At the tail of a racing quadcopter, three loose things need a home: the video antenna's socket, the battery leads and the receiver's two wire aerials. One part should hold them all. Quantity: 3,000 a year.

The datum is on the lower deck, midway between the two tail standoffs; x points forward, z up. The standoffs are 5 mm across, knurled, at y ±13. The upper deck lies 30 mm above and is fitted afterwards. A notch in its rear edge, reaching forward to x 7.5 with a 5 mm radius and widening rearward to 19 mm at x -2.4, lets the battery leads through.

- The antenna socket is SMA, 1/4-36 thread, with an 8 mm hexagon behind the panel. The antenna's plug, screwed home, has its mouth at (-14.5, 0, 27.2); the socket leans back 40 degrees. It must not turn when the antenna is screwed on.
- Two 3.5 mm battery leads pass side by side through (8.5, 0, 23.3), rising rearward at 41 degrees from vertical. A 2.5 mm cable tie holds them.
- The aerials, up to 1.5 mm thick, should spread apart behind the craft. The rear propellers sweep 63.4 mm radius about (6.6, ±88.4).

Sleeves, a leaning boss and splayed fins point in different directions, which would make a costly mould. Printed in PA12 powder, they come out as one piece without supports.

Two 8 mm sleeves fill the 30 mm between the decks, so the mount can't slide once the upper deck is on. Their 5.4 mm bores have three ribs each, which close to 4.9 mm and grip the 5 mm standoffs. The ribs taper at the lower end so that the mount starts easily.

A 3 mm bridge joins the sleeves and carries the saddle, which has two notches for the cable tie. The socket sits in a 12 mm boss with a 3 mm panel. Behind it a hexagonal pocket, 8.4 mm across flats, stops the socket turning. Webs tie the boss to the sleeves.

Each aerial lies in a 1.8 mm groove along a fin 33 mm long and 4 mm thick. Splayed 18 degrees, the fins stay about 8 mm from the propellers. The grooves alone would guide the aerials but not hold them: they are open on top and 0.3 mm wider than a 1.5 mm aerial, and one that lifts out can reach a propeller. So each fin has two notches across its top edge, 1 mm deep, for 2.5 mm cable ties like the one on the leads. The groove is only about 0.7 mm deep there, so a tie drawn tight round the fin presses on the aerial, and the notch keeps the tie from sliding off toward the fin's narrow end. Before flight, each aerial must be tied down at both notches, with the ties' heads on the fin's inner side, away from the propeller, and their tails cut off at the head, as a loose tail can reach it too.

The part in CadQuery (millimetres):

```python
"""Tail mount. Pushed over the tail standoffs and nipped between the decks. It carries the antenna's socket, a saddle for the battery leads, and two grooved fins for the receiver's aerials."""

from math import cos, radians, sin
import cadquery as cq

CLAMP_T = 1.5
ARM_T = 4
DECK_T = 2
POST_H = 30
BUTTON_H = 1.65
Z_CLAMP = BUTTON_H
Z_ARM = Z_CLAMP + CLAMP_T
Z_BOTTOM = Z_ARM + ARM_T
Z_DECK = Z_BOTTOM + DECK_T
TAIL_POST = (-72, 13)
BATTERY_WIRE = 3.5
ANTENNA_AT, ANTENNA_LEAN = (-86.5, 0, 36.3), 40
SLEEVE_D, SLEEVE_BORE, SLEEVE_H = 8, 5.4, POST_H
CRUSH_D, CRUSH_RIB_D, CRUSH_LEAD_IN = 4.9, 1.2, 2  # three ribs in each sleeve grip the standoff
FIN_SPLAY, FIN_L, FIN_T, FIN_ROOT, FIN_TIP, FIN_GROOVE = 18, 33, 4, (6.5, 17.8), (8, 15), 1.8
FIN_TIES, FIN_NOTCH = [(9, 17), (27, 15.5)], 1  # on the fin's top edge; cable ties here press the aerial into its groove
SMA_HOLE = 6.6
SMA_AF = 8
PANEL_Z, PANEL_T, BOSS_D, BOSS_L = -2.3, 3, 12, 7
BRIDGE_T, BRIDGE_Z = 3, (14, 28)
TIE_AT = (-63.5, 0, 32.4)
TIE_LEAN = 41
TIE_W = 2.5
LEAD_Y = 1.8
SADDLE_T, SADDLE_W, SADDLE_SPAN = 3, 9.6, (-3.5, 9)

TAIL = cq.Location((TAIL_POST[0], 0, Z_DECK))
ANTENNA = cq.Location(ANTENNA_AT, (0, 1, 0), -ANTENNA_LEAN)
TIE = cq.Location(TIE_AT, (0, 1, 0), -TIE_LEAN)
BUNDLE_W = 2 * LEAD_Y + BATTERY_WIRE + 0.1

stem, leads = cq.Plane(TAIL.inverse * ANTENNA), cq.Plane(TAIL.inverse * TIE)

part = cq.Workplane("XY").center(0, TAIL_POST[1]).circle(SLEEVE_D / 2).extrude(SLEEVE_H)

fin = cq.Plane(
    origin=(0, TAIL_POST[1], 0),
    xDir=(-cos(radians(FIN_SPLAY)), sin(radians(FIN_SPLAY)), 0),
    normal=(sin(radians(FIN_SPLAY)), cos(radians(FIN_SPLAY)), 0),
)
side = (
    cq.Sketch()
    .polygon([(0, FIN_ROOT[0]), (FIN_L, FIN_TIP[0]), (FIN_L, FIN_TIP[1]), (0, FIN_ROOT[1]), (0, FIN_ROOT[0])])
    .vertices(">X")
    .fillet(2)
)
groove = (
    cq.Workplane(fin)
    .polyline([(5, FIN_ROOT[1] - 2.2), (FIN_L + 1, FIN_TIP[1] - 1.8), (FIN_L + 1, FIN_ROOT[1]), (5, FIN_ROOT[1])])
    .close()
    .extrude(FIN_GROOVE / 2, both=True)
)
notches = cq.Workplane(fin).pushPoints(FIN_TIES).rect(TIE_W + 0.4, 2 * FIN_NOTCH).extrude(FIN_T, both=True)
part = part.union(cq.Workplane(fin).placeSketch(side).extrude(FIN_T / 2, both=True)).cut(groove).cut(notches)

web = (  # web from sleeve to boss
    cq.Workplane("XY", origin=(0, 0, 18))
    .polyline([(0, TAIL_POST[1] - 1.5), (-1.5, TAIL_POST[1] + 1), (-10.5, 3.5), (-7.5, 2.5)])
    .close()
    .extrude(7)
)
part = part.union(web).mirror("XZ", union=True)

bridge = cq.Workplane("XY", origin=(0, 0, BRIDGE_Z[0])).box(
    BRIDGE_T, 2 * TAIL_POST[1], BRIDGE_Z[1] - BRIDGE_Z[0], centered=(True, True, False)
)
part = part.union(bridge)

saddle_x = -(BATTERY_WIRE + SADDLE_T) / 2 - 0.05
saddle = (
    cq.Workplane(leads)
    .workplane(offset=SADDLE_SPAN[0])
    .center(saddle_x, 0)
    .box(SADDLE_T, SADDLE_W, SADDLE_SPAN[1] - SADDLE_SPAN[0], centered=(True, True, False))
)
tie_slots = (
    cq.Workplane(leads)
    .center(saddle_x, 0)
    .rarray(1, BUNDLE_W + 2, 1, 2)
    .box(SADDLE_T, 2, TIE_W + 0.4)
)
part = part.union(saddle).cut(tie_slots)

panel = cq.Workplane(stem).workplane(offset=PANEL_Z)
part = (
    part.union(panel.circle(BOSS_D / 2).extrude(-BOSS_L))
    .cut(panel.circle(BOSS_D / 2).extrude(6))
    .cut(panel.circle(SMA_HOLE / 2).extrude(-BOSS_L))
)
hexagon = (
    cq.Workplane(stem)
    .workplane(offset=PANEL_Z - PANEL_T)
    .polygon(6, (SMA_AF + 0.4) / cos(radians(30)))
    .extrude(-25)
)
part = part.cut(hexagon)

bores = cq.Workplane("XY").rarray(1, 2 * TAIL_POST[1], 1, 2).circle(SLEEVE_BORE / 2).extrude(SLEEVE_H)
part = part.cut(bores)

rib = (
    cq.Workplane("XZ")
    .polyline([
        (0, 0),
        (CRUSH_RIB_D / 4, 0),
        (CRUSH_RIB_D / 2, CRUSH_LEAD_IN),
        (CRUSH_RIB_D / 2, SLEEVE_H),
        (0, SLEEVE_H),
    ])
    .close()
    .revolve(360, (0, 0, 0), (0, 1, 0))
)
for y in (-TAIL_POST[1], TAIL_POST[1]):
    for angle in (0, 120, 240):
        r = (CRUSH_D + CRUSH_RIB_D) / 2
        part = part.union(rib.translate((r * cos(radians(angle)), y + r * sin(radians(angle)), 0)))

result = part
```
